Please design the foot of a pond spotlight. It stands on the pond floor, in sun and silt, and carries a turning fork. Heights are from the floor, on the swivel axis.

- The fork's collar, 28.6 to 33.4 mm across, rests on the foot at 36 mm.
- Its spigot, 10 mm across at the collar and 9.8 mm at its end, passes through and ends at 22.5 mm. An 18 mm washer is fixed there. A 10 x 3 mm O-ring between washer and foot needs a 2.5 mm gap.
- Two steel rings, 66 x 26 x 6 mm, must be held underneath and sealed from water by poured resin.

The feet must fit a 180 mm circle. The lamp head swings overhead, so rise no higher than 36 mm outside the collar and stay below 20 mm at 65 mm radius. Hardly any air may stay trapped under the foot when it sinks. We need 50,000 a year.

The foot has to carry a swivel, hide 272 g of steel and let air out. I mould it in black ASA, which stands sun, in a plain two-part tool.

It is a 2.2 mm dome, 156 mm across. Three arches leave three feet, which cannot rock, and the mould halves form the arches by shutting against each other. Three ribs run down each leg.

The boss has a 10.2 mm bore, 0.1 mm clear of the spigot a side. Its sleeve ends at 25 mm, which gives the O-ring its 2.5 mm gap.

Six ribs under the boss stop the steel rings at 26 mm. Two thin walls, at 11.2 and 34 mm radius, make a trough round them. It is filled upside down, and the walls reach 2.5 mm past the steel, enough for a 1.5 mm cover of resin.

Inside, the arches open the dome only up to about 20 mm, so air would stay above them. A 4 mm hole at 39 mm radius lets most of it out; about 4 cm³ stays round the sleeve, and 3 cm³ in the trough's mouth, where the walls reach 1 mm past the resin. Together they lift 7 g, little against the steel.

CAD program (FreeCAD, mm):

```python
"""Base."""

import FreeCAD as App
import Part
from FreeCAD import Vector
from math import atan, degrees, radians, sqrt, tan

WALL, BLEND, DRAFT, LEAST_DRAFT, PLAY = 2.5, 0.8, 1, 0.55, 0.2
BASE_R, LIP_H, LEGS = 78, 2, 3
DOME_CENTRE, DOME_R, DOME_WALL = (18, -39.5), 70.5, 2.2
ARCH_R, ARCH_REACH = 65, 51
LEG_RIB_W, LEG_RIB_H, LEG_RIB_PITCH = 1.9, 2.2, 5.1
BOSS_R, BOSS_TOP = 17.6, 36
SLEEVE_R, SLEEVE_END, WEB = 7.8, 25, 1.5
AIR_HOLE, AIR_HOLE_Y = 4, 39  # lets the air out from under the dome
BALLAST_T = 6
BALLAST_TOP = 26
BALLASTS = 2
TROUGH_R, TROUGH_WALL, RESIN_COVER = (11.2, 34), 1.1, 1.5  # the ballast lies in a trough, sealed in resin
RESIN_FACE = BALLAST_TOP - BALLASTS * BALLAST_T - RESIN_COVER
SPIGOT_D = 10

ORIGIN, Y_AXIS, Z_AXIS = Vector(0, 0, 0), Vector(0, 1, 0), Vector(0, 0, 1)


def lean(height, angle=DRAFT):
    return height * tan(radians(angle))


def point(radius, z):
    return Vector(0, -radius, z)


def turn(wire):
    return Part.Face(wire).revolve(ORIGIN, Z_AXIS, 360)


def dome(offset):
    x, z = DOME_CENTRE
    radius, inner = DOME_R + offset, BOSS_R - WALL / 2
    top = point(inner, z + sqrt(radius**2 - (inner - x) ** 2))
    middle = point(x + radius * sqrt(0.5), z + radius * sqrt(0.5))
    rim = point(x + sqrt(radius**2 - z**2), 0)
    return turn(Part.Wire([
        Part.makePolygon([top, point(inner, 0), rim]),
        Part.Arc(rim, middle, top).toShape(),
    ]))


def leg_ribs():
    centre = Vector(DOME_CENTRE[0], 0, DOME_CENTRE[1])
    height = LEG_RIB_H + 0.5
    bottom, top = DOME_R - 0.5, DOME_R - 0.5 + height
    half, top_half = LEG_RIB_W / 2, LEG_RIB_W / 2 - height / tan(radians(85))
    ribs = []
    for i in (-1, 0, 1):
        y = i * LEG_RIB_PITCH
        corners = [(y - half, bottom), (y + half, bottom), (y + top_half, top), (y - top_half, top)]
        points = [centre + Vector(0, a, b) for a, b in corners]
        profile = Part.Face(Part.makePolygon(points + points[:1]))
        rib = profile.revolve(centre, Y_AXIS, 62)
        rib.rotate(centre, Y_AXIS, -degrees(atan(0.03)))
        ribs.append(rib)
    return Part.makeCompound(ribs).common(Part.makeCylinder(BASE_R - 0.2, BOSS_TOP))


base = dome(0).fuse(Part.makeCylinder(BASE_R, LIP_H))
ribs = leg_ribs()
for i in range(LEGS):
    base = base.fuse(ribs.rotated(ORIGIN, Z_AXIS, -90 + i * 360 / LEGS))
base = base.cut(dome(-DOME_WALL))
base = base.cut(Part.makeCylinder(BOSS_R, LIP_H))

arch = Part.makeCone(
    ARCH_R - lean(BOSS_TOP / 2, 2),
    ARCH_R + lean(BOSS_TOP / 2, 2),
    BOSS_TOP,
    Vector(ARCH_REACH + ARCH_R, 0, 0),
)
for i in range(LEGS):
    base = base.cut(arch.rotated(ORIGIN, Z_AXIS, 90 + i * 360 / LEGS))
base = base.cut(Part.makeCylinder(AIR_HOLE / 2, BOSS_TOP, Vector(0, AIR_HOLE_Y, 0)))

# Boss, with a ribbed sleeve for the fork's spigot
under, foot, bore = BOSS_TOP - WALL, DOME_CENTRE[1] + DOME_R - DOME_WALL - 0.5, SPIGOT_D / 2 + PLAY / 2
boss = turn(Part.makePolygon([
    point(bore + 0.1, SLEEVE_END),
    point(SLEEVE_R, SLEEVE_END),
    point(SLEEVE_R + 0.2, under),
    point(BOSS_R - WALL, under),
    point(BOSS_R - WALL + 0.2, foot),
    point(BOSS_R + 0.15, foot),
    point(BOSS_R, BOSS_TOP),
    point(bore, BOSS_TOP),
    point(bore + 0.1, SLEEVE_END),
]))
corners = [
    e for e in boss.Edges
    if isinstance(e.Curve, Part.Circle) and abs(e.Curve.Center.z - under) < 0.01
]
base = base.fuse(boss.makeFillet(BLEND, corners))

# The ballast rests on the ribs, between the trough's two walls
length, depth = BOSS_R - SLEEVE_R, under - BALLAST_TOP
draft = lean(depth)
web = Part.makeWedge(
    -length / 2, 0, -WEB / 2, -WEB / 2 + draft, -length / 2 + draft,
    length / 2, depth, WEB / 2, WEB / 2 - draft, length / 2 - draft,
)
web.rotate(ORIGIN, Vector(1, 0, 0), -90)
web.translate(Vector((SLEEVE_R + BOSS_R - WALL) / 2, 0, under))
for i in range(2 * LEGS):
    base = base.fuse(web.rotated(ORIGIN, Z_AXIS, 30 + i * 180 / LEGS))
for radius, top in ((TROUGH_R[0] - TROUGH_WALL, under), (TROUGH_R[1], foot - 0.5)):
    edge, draft = RESIN_FACE - 1, lean(top - RESIN_FACE + 1, LEAST_DRAFT)
    wall = turn(Part.makePolygon([
        point(radius, edge),
        point(radius + TROUGH_WALL, edge),
        point(radius + TROUGH_WALL + draft, top),
        point(radius - draft, top),
        point(radius, edge),
    ]))
    base = base.fuse(wall)

result = base.removeSplitter()
Part.show(result)
```
